Each side of the robot's head ends in a round, flat-faced boss, 56 mm across, where a person's ear would be. I need a piece that finishes it and reads as an ear from across a room.

The boss is painted plastic and part of a thin head shell. Its face is plain and upright, with nothing to screw into. Take that face and its centre as datum. Nothing else comes near, but the head turns and nods, so keep within 10 mm of the face to hold the outline slim.

No load beyond cleaning and the odd curious hand. The same piece should fit both sides. Quantity is 200 a year.

A round piece has no left or right, so one disc serves both sides. It is 56 mm across at its flat back, flush with the boss, and is bonded on because there is nothing to screw into.

To read from a distance it needs a shadow. A raised ring, 4 mm high, surrounds a dished centre 2.5 mm thick. The ring's outside slopes in by 2 mm and is rounded at the top, so a hand meets no sharp edge. At 4 mm it uses less than half the depth allowed.

It is printed in PA12 and painted apart from the head, so the two colours meet at a clean joint without masking.

The part in FreeCAD (millimetres):

```python
"""Ear."""

import FreeCAD as App
import Part
from FreeCAD import Vector


def half_section(points):
    """The face (r, z) of a round piece."""
    corners = [Vector(r, 0, z) for r, z in points]
    return Part.Face(Part.makePolygon(corners + corners[:1]))


EAR_D = 56

ear = half_section([(0, 0), (EAR_D / 2, 0), (EAR_D / 2 - 2, 4), (EAR_D / 2 - 8, 4), (EAR_D / 2 - 9, 2.5), (0, 2.5)]).revolve(Vector(0, 0, 0), Vector(0, 0, 1), 360)

# round the outer top rim
rim = [e for e in ear.Edges if isinstance(e.Curve, Part.Circle) and abs(e.Curve.Radius - (EAR_D / 2 - 2)) < 1e-6]
ear = ear.makeFillet(2, rim)

result = ear
Part.show(result)
```
